Under an upright tube of 153 mm bore, this part holds up a 150 mm, 1.3 kg ball until a latch lets go; then it must swing down by its own weight and leave the bore clear. From the tube's axis, the hinge pin, 3 mm thick, lies across 80.5 mm to the front and 5.5 mm below the tube's mouth, in a fixed knuckle 19 mm wide with a 3.3 mm hole. The latch's finger supports from below, 3 mm under the pin's height, from 75.5 mm to the back as far as its hub, which begins at 85.5 mm. An open gate may be pushed on to 135 degrees by rough ground. To load, a hand pushes it shut under the ball, where a fixed ceiling at the back lies 4 mm above the pin's height, and the finger turns in beneath. Landings reach 6 g with the ball aboard. 240 a year, outdoors.

A narrow bar is enough to hold a ball that the tube already guides, and it is lighter than a lid. I cut it by laser from 6 mm plate of 6061-T6. The laser leaves sharp edges, and a hand pushes it shut at every loading: they are broken by 0.3 mm all round, and the square corners of fork and tip are cut with a radius of 1 mm.

At 6 g the ball presses with 77 N near the middle of a 160 mm span. That is 3.1 N m on a section of 12 × 6 mm, or 43 MPa.

The plate's mid-plane runs through the pin, so its underside meets the finger 3 mm below the pin's height. When it hangs open, its near face is 77.5 mm from the axis, 1 mm outside the bore, and the ball falls past.

The hinge end widens to 27 mm and forks round the knuckle with 0.4 mm of play on each side. Both ears are drilled and reamed in line, 0.02 mm under size, so the pin is tight in the gate and turns in the knuckle. The tongue ends at 83.5 mm, over 8 mm of the finger and 2 mm short of the hub.

The part in build123d (millimetres):

```python
"""Gate, shut. The origin is on the tube's axis at its mouth, 5.5 mm above the pin; y points to the back and z up."""

from collections import namedtuple
from build123d import *

PITCH = {3: 0.5, 4: 0.7, 5: 0.8, 6: 1.0, 8: 1.25}
Drilled = namedtuple("Drilled", "at along d depth kind", defaults=["plain"])  # kind: plain, ream, tap or blind tap
X = Vector(1, 0, 0)
ON_BASE = (Align.CENTER, Align.CENTER, Align.MIN)


def facing(at, way):
    """A place at `at` whose z axis points along `way`."""
    return Plane(Vector(at), z_dir=Vector(way)).location


CHUTE_D = 155
CHUTE_R = CHUTE_D / 2
STRIP_W = 19
GATE_Y, GATE_Z, GATE_T, GATE_W, GATE_FORK_W, GATE_PIN_D, GATE_TIP = -CHUTE_R - 3, -5.5, 6, 12, 27, 3, CHUTE_R + 6
GATE_SLOT = 5.5
CORNER_R, EDGE_BREAK = 1, 0.3  # for the hand that pushes the gate shut


def rod(at, along, d, length, mode=Mode.ADD):
    with Locations(facing(at, along)):
        Cylinder(d / 2, length, align=ON_BASE, mode=mode)


def drill(holes):
    """Cuts holes; a blind thread has its core hole three pitches deeper."""
    for hole in holes:
        rod(hole.at, hole.along, hole.d, hole.depth, Mode.SUBTRACT)
        if hole.kind == "blind tap":
            rod(hole.at, hole.along, round(hole.d - PITCH[hole.d], 1), hole.depth + 3 * PITCH[hole.d], Mode.SUBTRACT)


GATE_HOLES = [Drilled((-GATE_FORK_W / 2, GATE_Y, GATE_Z), X, GATE_PIN_D - 0.02, GATE_FORK_W, "ream")]

half = [(GATE_FORK_W / 2, GATE_Y - 3.5), (GATE_FORK_W / 2, GATE_Y + 11), (GATE_W / 2, GATE_Y + 26), (GATE_W / 2, GATE_TIP)]
with BuildPart() as gate:
    with BuildSketch(Plane.XY.offset(GATE_Z - GATE_T / 2)):
        Polygon(*half, *[(-x, y) for x, y in half[::-1]], align=None)
        with Locations((0, GATE_Y)):
            Rectangle(STRIP_W + 0.8, 2 * GATE_SLOT, mode=Mode.SUBTRACT)
    extrude(amount=GATE_T)
    uprights = gate.edges().filter_by(Axis.Z).group_by(Axis.Y)
    fillet(uprights[0] + uprights[-1], CORNER_R)  # the square corners of fork and tip
    rims = gate.edges().group_by(Axis.Z)
    chamfer(rims[0] + rims[-1], EDGE_BREAK)
    drill(GATE_HOLES)

result = gate.part
```
